A small wheeled inspection robot drives over rubble in wet tunnels. This part shields the floor of its hull. 100 a year.

- Datum: centre of the hull's floor, y forward.
- The floor is flat for 160 mm across, from y = -113.9 to +114.3. At the front, a 12 mm radius leads into a bow that rises at 58°.
- Six lands on the floor, 0.5 mm high, stand at x = ±60, y = -100, 0 and 100.
- Two 5 mm pips, 1.5 mm high, stand on the centre line at y = ±45.
- A window in the floor, 80 × 16 mm at y = -96, passes 4 W from a radio to this part through a soft pad.
- Load: 135 N on one stone, anywhere on the floor or the front corner.
- It may reach 3 mm below the floor.
- It must keep water out if the floor behind it cracks. -20 to 40 °C.

The part must spread a stone's blow, seal the floor and shed a radio's heat, all within 3 mm. A laser-cut plate of 6061-T6, 1.21 mm thick, does all three. It is anodised black so that it radiates.

It is bedded all over in elastic adhesive. The lands set 0.5 mm of it, enough for resin and aluminium to grow apart with temperature.

The width of 156 mm stays on the flat floor, and the rear edge stops at y = -113, just before the floor curves up. That leaves 9 mm of bond behind the radio's window. The front follows the hull's corner and runs 18 mm up the bow, where stones strike first. Its inside radius is 12.5 mm, ten times the thickness, so this hard temper bends without cracking.

The plate has no holes. A 6.2 mm hole and a slot 5.6 mm wide could take the pips and place it, with the pips ending 0.2 mm inside its face. But both would go right through: there a stone with a tip under 24 mm in radius (19.7 mm at the slot) would strike the resin itself, and a crack through a pip would let water in. On pips of 1.5 mm the closed plate would stand 1 mm off the lands, so the hull's designer is asked to cut both pips to 0.5 mm, the height of the lands, and no plate is bonded on before that. Tape holds the plate while the adhesive cures, with its rear edge at y = -113 and each side 2 mm inside the edge of the flat floor.

CAD program (build123d, mm):

```python
"""Skid plate. Bedded all over in elastic adhesive, so that a dent lets no water in even where the resin behind it cracks.

The origin lies on the plate's underside, at the sharp corner of its bend: 122 mm in front of the brief's datum and 1.7 mm below it, with y forward and z up.
SKID counts its rear end from the same datum but toward the tail; BELLY_Y and NOSE's y are distances from it toward the nose. Heights count from the ground.
"""

import math
from build123d import *

FLOOR_Z = 56
BELLY_Y = 121
BELLY_R = 12
NOSE = dict(way=-1, y=168, lip=132, pod=154, wire=151)  # end face, underside of the lip, top of the lamp pods, wire hole
SKID = (156, 113, 1.21)  # the plate under the floor takes the stones, and gives the radio's heat to the air: width, its rear end, thickness
SKID_NOSE = 18  # it is bent round the belly's front corner, and reaches so far up the bow
SKID_R = 6
SKID_BOND = 0.5  # of elastic adhesive, in which resin and aluminium grow apart


def polar(r, angle):
    return r * math.cos(math.radians(angle)), r * math.sin(math.radians(angle))


def end_lean(end):
    """How far bow or stern leans out."""
    return math.degrees(math.atan2(end["y"] - BELLY_Y, end["lip"] - FLOOR_Z))


def floor_angle(end):
    """How far bow or stern rises from the floor."""
    return 90 - end_lean(end)


def skid_plane():
    """Under the skid plate, at the corner where it bends up: y runs to the nose."""
    below = SKID_BOND + SKID[2]
    return Plane((0, -BELLY_Y - below * math.tan(math.radians(floor_angle(NOSE) / 2)), FLOOR_Z - below), x_dir=(-1, 0, 0))


def bent_sheet(outline, thick, tab, angle, radius):
    """Flat on z = 0 up to a corner on the x axis, from which a tab rises at this angle. The outline is seen square on to the flat."""
    (y, z), (c, s), box = polar(tab, angle), polar(1, angle), outline.bounding_box()
    inside = (-thick * (1 - c) / s, thick)
    with BuildPart() as sheet:
        with BuildSketch(Plane.YZ) as section:
            Polygon((box.min.Y - 1, 0), (0, 0), (y, z), (y - thick * s, z + thick * c), inside, (box.min.Y - 1, thick), align=None)
            fillet(section.vertices().sort_by_distance((0, 0))[0], radius + thick)
            fillet(section.vertices().sort_by_distance(inside)[0], radius)
        extrude(amount=box.size.X, both=True)
        extrude(outline, amount=tab + thick, dir=(0, 0, 1), mode=Mode.INTERSECT)
    return sheet.part


def skid_outline(reach):
    """It has no holes, through which a pointed stone would reach the resin."""
    (width, rear, _), corner = SKID, skid_plane().origin.Y
    with BuildSketch() as flat:
        with Locations((0, reach)):
            RectangleRounded(width, reach + rear - corner, SKID_R, align=(Align.CENTER, Align.MAX))
    return flat.sketch


with BuildPart() as skid:
    add(bent_sheet(skid_outline(SKID_NOSE), SKID[2], SKID_NOSE, floor_angle(NOSE), BELLY_R + SKID_BOND))
    fillet([e for e in skid.edges() if abs(e.length - SKID[2]) < 0.01 and e.center().Z > SKID_NOSE / 2], SKID_R)

result = skid.part
```
